One hand has to move the three handles of a three-pole breaker together. Design the piece that joins them and serves as the grip. Take the common axis of the handles' pins as datum.

The handles stand 17.8 mm apart. Each ends in a flat lever 2.2 mm thick, its tip at radius 12.1 mm. On one flat is a barb 0.32 mm high and 4 mm wide, from radius 10.8 to 11.9. Below radius 9.2 the lever grows thicker.

The case has round cheeks of 9.4 mm radius beside each handle, starting 5.8 mm from its middle; between them the radius is 8.1 mm. The handles swing from 47° below forward to 38° above. At the lower end a cover plate's edge lies 11.5 mm below the axis. The breaker is 53.4 mm wide.

Allow for a 40 N push by the thumb. It is fitted once the poles are joined, by hand, without tools. 100,000 a year.

Fitting without tools means a snap, so the bar is moulded in unfilled PA6. It is 52.8 mm long, 4.5 mm thick and reaches from radius 9.7 to 13.6 mm, just outside the cheeks.

A channel 2.2 mm wide takes all three levers. Its 1.15 mm walls spring apart over the barbs, which then sit in windows 4.4 mm wide. If both walls share the 0.32 mm, the strain is about 1.5 x 1.15 x 0.16 / 2.4² = 5 %. That is more than a glass-filled grade would stand.

With 40 N in the middle, each outer handle takes 13 N at 17.8 mm, or 237 N·mm. At the middle window only one channel wall backs the web, and the section modulus is about 4 mm³, so the stress is near 60 MPa. That is high for PA6, so a push test must confirm the bar.

The outer edges are rounded to 1.9 mm, which leaves 0.8 mm to the cover plate's edge at the lower end of the swing. The middle 26.6 mm is grooved for the thumb. A short tongue lies over each lever.

The model, in CadQuery:

```python
"""Tie bar. Drawn about the handles' pins."""

import math

import cadquery as cq

PITCH = 17.8
LEVER = [(5.5, 3.2), (9.2, 1.1), (12.1, 1.1)]
BAR_HALF, BAR_FROM, BAR_TO, BAR_T, BAR_R, GRIP_HALF, BAR_TONGUE = 26.4, 9.7, 13.6, 4.5, 1.9, 13.3, 0.75


def polar(radius, angle):
    return cq.Vector(radius * math.cos(math.radians(angle)), radius * math.sin(math.radians(angle)), 0)


def block(x0, x1, y0, y1, z0, z1):
    return cq.Workplane("XY").box(x1 - x0, y1 - y0, z1 - z0, centered=False).translate((x0, y0, z0))


BAR_WINDOW = (10.75, LEVER[-1][0], 4.4)  # from, to and width of the window for each handle's barb

half, (depth, gap) = BAR_T / 2, LEVER[-1]
bar = block(BAR_FROM, BAR_TO, -half, half, -BAR_HALF, BAR_HALF).edges("|Z and >X").fillet(BAR_R)

# grooves of the grip
corner = cq.Vector(BAR_TO - BAR_R, half - BAR_R, 0)
groove = cq.Workplane("XY").box(2, 2, 2 * GRIP_HALF, centered=(False, False, True))
for angle in (22, 45, 68):
    bar = bar.cut(groove.translate(corner + polar(BAR_R - 0.25, angle)))
for x in (0.2, 1):
    bar = bar.cut(groove.rotate((0, 0, 0), (0, 0, 1), 45).translate((corner.x - x, half - 0.25, 0)))

bar = bar.cut(block(BAR_FROM, depth, -gap, gap, -BAR_HALF, BAR_HALF))  # channel, which springs open over the barbs
for z in (-PITCH, 0, PITCH):
    tongue = (  # tongue over each handle
        cq.Workplane("XZ", origin=(0, half, z))
        .polyline([(BAR_FROM, -3.8), (BAR_FROM, 3.8), (8.6, 2), (8.6, -2)])
        .close()
        .extrude(BAR_TONGUE)
        .edges("|Y and <X")
        .fillet(0.5)
    )
    window = block(*BAR_WINDOW[:2], -half, -gap, z - BAR_WINDOW[2] / 2, z + BAR_WINDOW[2] / 2)
    bar = bar.union(tongue).cut(window)

result = bar
```
